A belt tensioner in a motion platform pulls its idler with a bolt that runs through a compression spring. Between the bolt's head and the spring's end a seat is needed.

The spring measures 50 mm outside and 26 mm inside. It pushes with 4.4 kN at rest and with 6.1 kN when the belt draws it 5 mm further. The bolt is M20, with a hexagon head 30 mm across flats, and rocks up to 4° together with the spring. The seat must keep the two centred on each other. Parallel to the bolt, 45 mm from its axis on both sides, run round ties of 22 mm. Sixty seats are needed a year.

The head is only 30 mm wide, while the spring's wire is centred on a 38 mm circle, so the seat has to spread the force outward. A flange 50 mm across and 8 mm thick does it. From the head's flats to the wire is a 4 mm lever: 6,100 × 4/(π × 30) = 259 N mm for each millimetre round the edge, or about 24 MPa. Aluminium 6061-T6 is enough. Under the head the pressure is about 15 MPa.

A spigot 25 mm across and 12 mm long enters the spring with 1 mm of play and keeps it centred. The bore is 22 mm, the usual clearance for M20. The flange is no wider than the spring, which leaves 9 mm to the ties for the rocking.

All surfaces are round about one axis, so the cap is turned from bar, and left bare.

CAD program (build123d, mm):

```python
"""Spring cap."""

import math
from build123d import *

CLEAR = {3: 3.4, 4: 4.5, 5: 5.5, 6: 6.6, 8: 9, 10: 11, 12: 13.5, 20: 22}  # ISO 273 medium
SPRING_D = 50
DRAW_D = 20
SPRING_CAP_T = 8
Z = Vector(0, 0, 1)


def outline(points, radius=0, inset=0):
    """A polygon's face with rounded corners (a point may carry its own radius), shrunk by inset."""
    corners = [Vector(p[0], p[1]) for p in points]
    sense = math.copysign(1, sum(a.cross(b).Z for a, b in zip(corners, corners[1:] + corners[:1])))
    arcs = []
    for i, corner in enumerate(corners):
        into, out = (corner - corners[i - 1]).normalized(), (corners[(i + 1) % len(corners)] - corner).normalized()
        turn = math.atan2(into.cross(out).Z, into.dot(out)) * sense
        tip = corner + Z.cross(into + out).normalized() * sense * inset / math.cos(turn / 2)
        r = points[i][2] if len(points[i]) > 2 else radius
        r = r and r - math.copysign(inset, turn)
        run = r * math.tan(abs(turn) / 2)
        arcs.append((tip - into * run, into, tip + out * run) if r > 0 else (tip, None, tip))
    edges = []
    for (start, into, end), following in zip(arcs, arcs[1:] + arcs[:1]):
        edges += [Edge.make_tangent_arc(start, into, end)] if into else []
        edges.append(Edge.make_line(end, following[0]))
    face = Face(Wire(edges))
    return face if face.normal_at().Z > 0 else -face


SPRING_CAP = [(CLEAR[DRAW_D] / 2, -12), (12, -12), (12.5, -11.5), (12.5, 0), (SPRING_D / 2, 0), (SPRING_D / 2, SPRING_CAP_T - 1), (SPRING_D / 2 - 1, SPRING_CAP_T), (CLEAR[DRAW_D] / 2, SPRING_CAP_T)]
profile = SPRING_CAP

with BuildPart() as piece:
    revolve(Plane.XZ * outline(profile), Axis.Z)

result = piece.part
```
